The skirt is the lower outer shell of a robotic mower, between top cover and chassis. Datum: the lawn under the middle of the drive axle; x to the tail, y to the right, z up.
- It meets the cover's 2.5 mm rim, which runs from x -316 to 170 and to y ±153. The rim's height is 148 at the nose, about 209 beside the axle and 152 at the tail.
- 4.2 mm screws enter cover bosses at (-262, ±80), (-5, ±120) and (120, ±90), which end about level with the rim's outer edge beside them. The first and last pair also hold the chassis.
- The chassis' rim lies at z 88 at the nose and 68 from the axle back.
- Spiked wheels of 184 mm turn at z 92, outward of y ±153.
- The nose takes a charging mouth of 146 x 29 at z 88.
- A 30 mm height knob sits at x -138, z 146, from y 177 outward, on a 14 mm stem.
- It meets kerbs, sun and rain. Cover and chassis are styrene plastics.
- 30,000 a year.

The skirt takes the knocks, so it is moulded in PP, which gives instead of cracking, with a 2.8 mm wall.

A ledge runs about 7 mm in under the cover's rim with a 0.3 mm gap, so the seam looks closed from above. Six lugs, 12 mm across and 7 mm thick, reach inward from it to the cover's bosses. PP shrinks and grows more than the styrene plastics on both sides, so the holes are wide for a 4.2 mm screw: 6.2 mm at the four outer lugs and 5.4 mm at the two middle ones.

The wheel arches have a radius of 103 mm, which leaves 11 mm round the spikes for grass. Their legs spread by 3 degrees toward the open bottom.

A collar of 35 mm stands out round the knob's stem and ends 1 mm short of the knob. It lies across the mould's opening, so a straight slide on the right forms it.

CAD program (CadQuery, mm):

```python
"""Skirt."""

import math
import cadquery as cq

WALL = 2.5  # of the large mouldings except the skirt
SEAM_GAP = 0.3
DRAFT = 1
DOME = [(-320, 143, 48, 5, 0, 0), (-280, 190, 47, 5, 0, 0), (-230, 224, 39, 4, 0, 5), (-160, 257, 31, 3, 4, 12), (-80, 271, 23, 2, 9, 14),
        (0, 268, 17, 2, 13, 14), (60, 252, 16, 3, 12, 14), (110, 227, 20, 8, 3, 14), (145, 192, 32, 13, 0, 14), (172, 149, 49, 16, 0, 14)]
SHOULDERS = 4  # the column of DOME that lowers the shoulders
SEAM = [(-316, 0), (-305, 54), (-271, 103), (-211, 141), (-133, 153), (-56, 151), (25, 144), (92, 132), (134, 101), (159, 57), (170, 0)]
CREASE = [(-308, 0), (-298, 51), (-267, 96), (-215, 124), (-143, 121), (-63, 106), (17, 88), (82, 83), (122, 80), (145, 48), (154, 0)]
CREASE_WIDTH = [3, 3, 3, 4, 6, 7, 9, 8, 5, 4, 4]
SKIRT_SHOULDER = [(-325, 0, 126), (-314, 56, 125), (-281, 109, 124), (-219, 149, 126), (-166, 161, 140), (-113, 172, 165), (-60, 190, 187),
                  (-3, 196, 203), (53, 189, 190), (100, 165, 171), (138, 125, 153), (168, 65, 144), (178, 0, 141)]
SKIRT_BELLY = [(-331, 0, 107), (-321, 59, 106), (-288, 114, 105), (-225, 156, 104), (-169, 166, 107), (-114, 184, 114), (-60, 205, 126),
               (0, 212, 133), (59, 209, 128), (108, 186, 118), (149, 136, 109), (179, 70, 104), (188, 0, 103)]
SKIRT_HEM = [(-334, 0, 88), (-324, 60, 88), (-291, 116, 86), (-227, 159, 81), (-171, 169, 74), (-115, 188, 68), (-60, 211, 68),
             (0, 219, 68), (60, 216, 68), (110, 192, 68), (153, 139, 68), (183, 71, 68), (192, 0, 68)]
SKIRT_ON_SEAM = [0, 1, 2, 3, 3.6, 4.3, 5, 5.7, 6.5, 7.3, 8.2, 9.1, 10]  # the place on SEAM above each row
SKIRT_WALL, ARCH_R, ARCH_Y, LEDGE = 2.8, 103, 187, 7
GROOVE_ANGLES, GROOVE_CENTRE, GROOVE_END, GROOVE_W, GROOVE_DEPTH = (14.2, 14.9, 15.6, 16.3), 0, 116, 0.9, 0.4
SLOT_W, SLOT_H, SLOT_Z = 146, 29, 88
POST_LUGS = [(-262, 80), (120, 90)]  # the chassis is screwed through these to the cover
SIDE_LUGS = [(-5, 120)]
LUG_D, LUG_H = 12, 7
LUG_HOLE, POST_HOLE = 6.2, 5.4  # wide, since the skirt shrinks and grows more than cover and chassis
AXLE_Z = 92
SOCKET_BACK = -303
KNOB_X = -138
KNOB_Z = 146
KNOB_D = 30
KNOB_STEM = 14
SHROUD_Y = (153, 176)
UP = cq.Vector(0, 0, 1)


def tan(degrees):
    return math.tan(math.radians(degrees))


def both_sides(places):
    return [(x, side * y) for x, y in places for side in (-1, 1)]


def curve(xs, values):
    """The cubic spline through the values, as a function of x."""
    steps = [b - a for a, b in zip(xs, xs[1:])]
    rates = [(b - a) / h for a, b, h in zip(values, values[1:], steps)]
    bends = [0] * len(xs)
    for _ in range(30):
        for i in range(1, len(steps)):
            bends[i] = (6 * (rates[i] - rates[i - 1]) - steps[i - 1] * bends[i - 1] - steps[i] * bends[i + 1]) / (2 * (steps[i - 1] + steps[i]))

    def value(x):
        i = min(max(sum(start <= x for start in xs) - 1, 0), len(steps) - 1)
        a, b = x - xs[i], xs[i + 1] - x
        return values[i] + rates[i] * a - a * b * (bends[i] * (steps[i] + b) + bends[i + 1] * (steps[i] + a)) / (6 * steps[i])
    return value


def stations(count):
    return [i / 3 for i in range(3 * count - 2)]


def half_ring(rows, at=None):
    """Points on the smooth, symmetric loop through the rows: three to a row, or at the given places."""
    flipped = [(x, -y, *z) for x, y, *z in rows]
    loop = flipped[:0:-1] + list(rows) + flipped[-2::-1]
    columns = [curve(range(1 - len(rows), 2 * len(rows) - 1), column) for column in zip(*loop)]
    return [cq.Vector(*(column(t) for column in columns)) for t in at or stations(len(rows))]


def along(points):
    """The direction of a half ring at each point."""
    return [cq.Vector(0, 1, 0), *((b - a).normalized() for a, b in zip(points, points[2:])), cq.Vector(0, -1, 0)]


def inset(points, by, drop=0):
    widths = by if isinstance(by, list) else [by] * len(points)
    return [p + way.cross(UP).normalized() * width - UP * drop for p, way, width in zip(points, along(points), widths)]


def level(points, z):
    return [cq.Vector(p.x, p.y, z) for p in points]


def mixed(a, b, share):
    return [p + (q - p) * share for p, q in zip(a, b)]


def sunk(bands, depth):
    """Bands of half rings, listed from the outside upward, moved into the wall by depth."""
    rings = [bands[0][0], *(r for band in bands for r in band[1:])]
    moved = []
    for k, points in enumerate(rings):
        row = []
        for i, way in enumerate(along(points)):
            normals = [(b[i] - a[i]).cross(way).normalized() for a, b in zip(rings[max(k - 1, 0):k + 1], rings[max(k, 1):k + 2])]
            row.append(points[i] - (normals[0] + normals[-1]) * (depth / (1 + normals[0].dot(normals[-1]))))
        moved.append(row)
    starts = [sum(len(band) - 1 for band in bands[:k]) for k in range(len(bands))]
    return [moved[start:start + len(band)] for start, band in zip(starts, bands)]


def ring(points):
    """The closed wire of a half ring and its mirror image."""
    right = [cq.Vector(p.x, p.y if 0 < i < len(points) - 1 else 0, p.z) for i, p in enumerate(points)]
    left = [cq.Vector(p.x, -p.y, p.z) for p in right[::-1]]
    return cq.Wire.assembleEdges([
        cq.Edge.makeSpline(half, tangents=[cq.Vector(0, half[1].y, 0), cq.Vector(0, -half[-2].y, 0)], parameters=list(range(len(half))), scale=False)
        for half in (right, left)])


def hull(*parts):
    """A solid skinned over half rings. A band of rings is one smooth face, a single ring is joined straight to its neighbours; the first and the last are flat."""
    bands = []
    for part in parts:
        band = [part] if isinstance(part[0], cq.Vector) else part
        if bands and bands[-1][-1] is not band[0]:
            bands.append([bands[-1][-1], band[0]])
        bands.append(band)
    faces = [cq.Face.makeFromWires(ring(bands[0][0])), cq.Face.makeFromWires(ring(bands[-1][-1]))]
    for band in bands:
        if len(band) > 1:
            faces += cq.Solid.makeLoft([ring(r) for r in band], len(band) == 2).Faces()[:2]  # the two sides, without end caps
    return cq.Solid.makeSolid(cq.Shell.makeShell(faces))


def block(x0, x1, y0, y1, z0, z1):
    return cq.Solid.makeBox(x1 - x0, y1 - y0, z1 - z0, cq.Vector(x0, y0, z0))


def turned(shape, x, y, angle):
    return shape.moved(cq.Location(cq.Vector(x, y, 0), cq.Vector(0, 0, 1), angle))


DOME_COLUMNS = [curve([row[0] for row in DOME], column) for column in zip(*DOME)]


def dome_z(x, y):
    top, square, fourth = (column(x) for column in DOME_COLUMNS[1:4])
    return top - square * (y / 100) ** 2 - fourth * (y / 100) ** 4 - max(DOME_COLUMNS[SHOULDERS](x), 0)


def on_dome(points):
    return [cq.Vector(p.x, p.y, dome_z(p.x, p.y)) for p in points]


def cover_bands():
    """The cover's outside next to the skirt: its shoulders, from the seam up."""
    seam, crease = half_ring(SEAM), half_ring(CREASE)
    foot = inset(crease, [-curve(range(len(CREASE)), CREASE_WIDTH)(t) for t in stations(len(CREASE))])
    return [[on_dome(mixed(seam, foot, k / 4)) for k in range(5)]]


def ledge_z(x, y):
    """The height of the skirt's ledge beside a place."""
    seat = sunk(cover_bands(), WALL + SEAM_GAP)[0][0]
    fine = [a + (b - a) * (k / 10) for a, b in zip(seat, seat[1:]) for k in range(10)]
    return min(fine, key=lambda p: math.hypot(p.x - x, p.y - abs(y))).z


def lug_top(x, y):
    return round(ledge_z(x, y) + 2)


def seam_ring(depth):
    """The cover's rim at that depth in its wall, with a point above each of the skirt's."""
    rim = sunk(cover_bands(), depth)[0][0]
    places = map(curve(range(len(SKIRT_ON_SEAM)), SKIRT_ON_SEAM), stations(len(SKIRT_ON_SEAM)))
    return half_ring([p.toTuple() for p in rim], [3 * t for t in places])


def skirt_body(depth):
    """The skirt as a solid, less a skin of that depth; it runs on past the hem, and inward as a wide ledge."""
    hem, belly, shoulder = half_ring(SKIRT_HEM), half_ring(SKIRT_BELLY), half_ring(SKIRT_SHOULDER)
    edge, seat = inset(seam_ring(0), -SEAM_GAP, SEAM_GAP), inset(seam_ring(WALL + SEAM_GAP), -SEAM_GAP, SEAM_GAP + depth)
    top = [p + (q - p).normalized() * 6 for p, q in zip(edge, shoulder)] if depth else edge
    wall, bevel = sunk([[mixed(belly, hem, 1.25), belly, shoulder], [shoulder, top]], depth)
    ledge = inset(seat, 36 + depth)
    body = hull(level(inset(wall[0], -1), 40 - depth), wall, bevel, seat, ledge, level(inset(ledge, 4), 120 if not depth else 240))
    sides = cq.Workplane("XY", origin=(0, 0, 20)).rect(800, 2 * (ARCH_Y - depth) + 2).extrude(230, taper=0.6)
    return cq.Workplane(obj=body).intersect(sides)


def under_hem():
    hem = [(x, z) for x, _, z in SKIRT_HEM[1:6]]
    return (
        cq.Workplane("XZ")
        .moveTo(*hem[0])
        .spline(hem[1:], tangents=[(1, 0), (1, 0)], includeCurrent=True)
        .lineTo(400, hem[-1][1])
        .lineTo(400, -60)
        .lineTo(-500, -60)
        .lineTo(-500, hem[0][1])
        .close()
        .extrude(400, both=True)
    )


def arch(radius, y0, y1):
    """A wheel's room: round over the axle, with legs that spread for draft."""
    spread = radius + AXLE_Z * tan(3)
    return (
        cq.Workplane("XZ", origin=(0, y1, 0))
        .moveTo(-radius, AXLE_Z)
        .threePointArc((0, AXLE_Z + radius), (radius, AXLE_Z))
        .lineTo(spread, 0)
        .lineTo(-spread, 0)
        .close()
        .extrude(y1 - y0)
    )


def nose_slot(grow=0):
    return (
        cq.Workplane("YZ", origin=(-420, 0, SLOT_Z))
        .rect(SLOT_W + 2 * grow, SLOT_H + 2 * grow)
        .extrude(420 + SOCKET_BACK - 8)
        .edges("|X")
        .fillet(SLOT_H / 2 - 0.5 + grow)
    )


def knob_side(d, y0, y1, draft=DRAFT):
    """A round boss or core pin on the knob's axis: d across at its free end y1, and wider toward its root y0."""
    length = abs(y1 - y0)
    return cq.Solid.makeCone(d / 2 + length * tan(draft), d / 2, length, cq.Vector(KNOB_X, y0, KNOB_Z), cq.Vector(0, y1 - y0, 0))


def knob_hole():
    return knob_side(KNOB_STEM + 2.5, SHROUD_Y[1] + 4, SHROUD_Y[0] + 2, 0.6)


def under_skin():
    """All that lies deeper in the skirt than its grooves."""
    belly, shoulder = half_ring(SKIRT_BELLY), half_ring(SKIRT_SHOULDER)
    wall, bevel = sunk([[mixed(belly, half_ring(SKIRT_HEM), 1.25), belly, shoulder], [shoulder, mixed(shoulder, inset(seam_ring(0), -SEAM_GAP, SEAM_GAP), 1.1)]], GROOVE_DEPTH)
    return hull(level(wall[0], 40), wall, bevel, level(bevel[-1], 250))


rim = inset(seam_ring(WALL), LEDGE - WALL)
lugs = both_sides(POST_LUGS + SIDE_LUGS)
tabs = []
for x, y in lugs:
    root = min(rim, key=lambda p: math.hypot(p.x - x, p.y - abs(y)))
    way = along(rim)[rim.index(root)]
    angle = math.copysign(math.degrees(math.atan2(way.x, -way.y)), y)
    tabs.append(turned(block(0, 60, -LUG_D / 2 + 1, LUG_D / 2 - 1, 90, 260), x, y, angle))
grooves = [turned(block(150, 200, -GROOVE_W / 2, GROOVE_W / 2, GROOVE_END, 170), GROOVE_CENTRE, 0, side * angle) for angle in GROOVE_ANGLES for side in (-1, 1)]
shroud = knob_side(KNOB_D + 5, *SHROUD_Y).cut(knob_side(KNOB_D + 1.5, SHROUD_Y[1] + 1, SHROUD_Y[0] - 2, 0.5))  # shroud round the knob

skirt = (
    skirt_body(0)
    .union(cq.Workplane(obj=shroud))
    .cut(skirt_body(SKIRT_WALL))
    .cut(cq.Workplane(obj=hull(level(rim, 100), level(rim, 250)).cut(*tabs)))
    .cut(under_hem())
    .cut(arch(ARCH_R, 160, 300))
    .cut(arch(ARCH_R, -300, -160))
    .cut(nose_slot(SEAM_GAP))
    .cut(cq.Workplane(obj=cq.Compound.makeCompound(grooves).cut(under_skin())))
)
for x, y in lugs:
    skirt = skirt.union(cq.Workplane("XY", origin=(x, y, lug_top(x, y))).circle(LUG_D / 2).extrude(-LUG_H))
for places, hole in ((POST_LUGS, LUG_HOLE), (SIDE_LUGS, POST_HOLE)):
    skirt = skirt.cut(cq.Workplane("XY", origin=(0, 0, 100)).pushPoints(both_sides(places)).circle(hole / 2).extrude(160))
skirt = skirt.cut(cq.Workplane(obj=knob_hole()))

result = skirt
```
